Under a pool cleaner's belly a soft brush rocks to and fro, and this part carries it. Its axis runs across the machine between two plates 320 mm apart, each of glass-filled polypropylene, 2.5 mm thick with a 7.3 mm hole. Sizes are from that axis and the machine's middle. On the left a crank turns at 90 rpm, centred 32 mm above the axis; its 6 mm acetal pin has a throw of 6 mm and spans 152.2 to 157.7 mm out, and a bearing boss begins at 158. The brush, 252 mm long, bolts against a face 5 mm below the axis, with 3.5 x 9.5 mm thread-forming screws 32 and 96 mm to each side. The tunnel around it is 23 mm wide at its roof, 7 mm above the axis. Allow 0.3 N m of brush drag, in sandy water. We need 20,000 a year.

The crank's circle has to become a rocking motion, so I stand a forked lever on the bar. Its slot is 6.2 mm wide at the bottom and slightly wider at the top, and long enough for the pin's whole 12 mm of rise. The bar rocks by asin(6/32), about 11° each way.

One acetal moulding makes bar, fork and journals, since acetal runs wet against the plates without grease. The pin is acetal too, and acetal wears faster against itself, so the bar takes a grade with PTFE. The bar is a channel 14 mm wide and 9 high with walls of about 2.2 mm, open at the top, with four bosses for the brush's screws. Rocked over, the bosses still clear the tunnel's roof by about 0.9 mm.

The lever is 4 mm thick and fits between 153 and 157 mm, short of the bearing boss. With the pin at its highest, 0.3 N m is 7.9 N, 16 mm above the slot's bottom. If one prong takes it all, it sees about 15 MPa. The channel alone is too soft, though: open at the top, it has a torsion constant of only about 120 mm⁴, and 0.3 N m spread along the brush twists its far end back by some 20°, more than the 11° it rocks, so the brush would stand still there. So ribs 1.5 mm thick zigzag across the channel at 45°, from its floor to its rim and past both ends of the brush; they bring the twist down to about 4°. They are spaced so that one runs through each boss. The 7 mm journals are cored 3 mm by slides in the mould.

The part in FreeCAD (millimetres):

```python
"""Brush bar."""

import math
import FreeCAD as App
import Part
from FreeCAD import Vector

wall = 2.5
corner_r, root_r = wall / 2, 0.8  # inside corners between walls, and the roots of ribs
pilot_d = 2.7
module = 2
pinion_teeth = 12
small_teeth = 16
drive_z = 82
crank_throw = 6
crank_d = 6
frame_x = 160
brush_z = 22
lever_x = 153
brush_screws = [(x, 0) for x in (-96, -32, 32, 96)]
rib_pitch = 32 / 3  # of the channel's ribs, so that one runs through each boss


def slope(degrees):
    return math.tan(math.radians(degrees))


def apart(a, b):
    """Centre distance of two gears."""
    return module * (a + b) / 2


crank_at = (0, drive_z - apart(pinion_teeth, small_teeth))


def both(half):
    """An outline from its right half."""
    return [*half, *((-p[0], *p[1:]) for p in reversed(half) if p[0])]


def oblong(u0, u1, v0, v1, radius=0):
    return [(u0, v0, radius), (u1, v0, radius), (u1, v1, radius), (u0, v1, radius)]


def cornered(corners, grow=0):
    """A counterclockwise polygon (u, v, corner radius) in XY, grown outward."""
    points = [Vector(c[0], c[1], 0) for c in corners]
    ends, edges = [], []
    for k, point in enumerate(points):
        a = (point - points[k - 1]).normalize()
        b = (points[(k + 1) % len(points)] - point).normalize()
        corner = point + Vector(a.y + b.y, -a.x - b.x, 0) * (grow / (1 + a.dot(b)))
        turn = math.atan2(a.cross(b).z, a.dot(b))
        radius = 0
        if len(corners[k]) > 2 and corners[k][2]:
            radius = max(corners[k][2] + grow * math.copysign(1, turn), 0.2)
        reach = radius * math.tan(abs(turn) / 2)
        middle = None
        if radius:
            middle = corner + (b - a).normalize() * (radius / math.cos(turn / 2) - radius)
        ends.append((corner - a * reach, middle, corner + b * reach))
    for k, (start, middle, end) in enumerate(ends):
        edges.append(Part.LineSegment(ends[k - 1][2], start).toShape())
        if middle is not None:
            edges.append(Part.Arc(start, middle, end).toShape())
    return Part.Wire(edges)


def pad(corners, start, end, draft):
    """An extrusion along z from start to end that narrows by its draft."""
    first = cornered(corners)
    last = cornered(corners, -abs(end - start) * slope(draft))
    first.translate(Vector(0, 0, start))
    last.translate(Vector(0, 0, end))
    return Part.makeLoft([first, last], True, True)


def turned(profile):
    """A revolve about z of (r, z, corner radius)."""
    outline = cornered(profile)
    outline.rotate(Vector(0, 0, 0), Vector(1, 0, 0), 90)
    return Part.Face(outline).revolve(Vector(0, 0, 0), Vector(0, 0, 1), 360)


def footed(d, floor, top, radius):
    """A boss about z with a fillet at its foot."""
    return turned([
        (0, floor - 0.5),
        (d / 2 + radius + 0.05, floor - 0.5),
        (d / 2 + radius + 0.05, floor - 0.02),
        (d / 2, floor, radius),
        (d / 2 - (top - floor) * slope(0.5), top),
        (0, top),
    ])


# Rocks under the floor; a crank works its fork. Its axis is x
reach = crank_at[1] - brush_z
bar = pad(oblong(-frame_x + 0.5, frame_x - 0.5, -7, 7, 2), 4, -5, 1)
bar = bar.cut(pad(oblong(-lever_x + 3, frame_x - 3.5, -4.8, 4.8, 2), 4, -2.5, 1))
bar = bar.cut(pad(oblong(-frame_x + 3.5, -lever_x + 0.5, -4.8, 4.8, 1.5), -5, 1.5, 1))
bar = bar.fuse(pad(oblong(-lever_x - 4, -lever_x, -7, 7), 4, reach + crank_throw + 4, 0.5)).removeSplitter()

# the ends of both pockets, and the lever's foot on the channel's side
inside = []
for edge in bar.Edges:
    middle = edge.CenterOfMass
    if abs(middle.z + 2.5) < 0.01 or abs(middle.z - 1.5) < 0.01:
        inside.append(edge)
    elif abs(middle.z - 4) < 0.01 and abs(middle.x + lever_x) < 0.01:
        inside.append(edge)
bar = bar.makeFillet(corner_r, inside)

span = rib_pitch / 2
for way, first in ((1, -13), (-1, -12)):  # ribs 1.5 thick zigzag across the open channel, and keep it from twisting
    middles = [k * rib_pitch for k in range(first, 14, 2)]
    ribs = [
        pad([
            (x - way * span - 1.06, -span),
            (x - way * span + 1.06, -span),
            (x + way * span + 1.06, span),
            (x + way * span - 1.06, span),
        ], -3, 4, 0.5)
        for x in middles
    ]
    bar = bar.fuse(ribs).removeSplitter()

for x, y in brush_screws:
    boss = footed(7, -2.5, 5.5, root_r)
    boss.translate(Vector(x, y, 0))
    bar = bar.fuse(boss).removeSplitter()
pilot_r = (pilot_d + 0.1) / 2
for x, y in brush_screws:
    bar = bar.cut(Part.makeCone(pilot_r, pilot_r - 10.5 * slope(0.7), 10.5, Vector(x, y, -5)))

fork = cornered(both([(crank_d / 2 + 0.1, reach - crank_throw - 4, 2.5), (crank_d / 2 + 0.28, reach + crank_throw + 5, 0)]))
fork.Placement = App.Placement(Vector(-frame_x, 0, 0), App.Rotation(Vector(1, 1, 1), 120))
bar = bar.cut(Part.Face(fork).extrude(Vector(frame_x - lever_x + 1, 0, 0)))

for way in (1, -1):
    bar = bar.fuse(Part.makeCylinder(3.5, 4.5, Vector(way * (frame_x - 1), 0, 0), Vector(way, 0, 0))).removeSplitter()
    bar = bar.cut(Part.makeCylinder(1.5, 5, Vector(way * (frame_x + 3.5), 0, 0), Vector(-way, 0, 0)))

result = bar
Part.show(result)
```
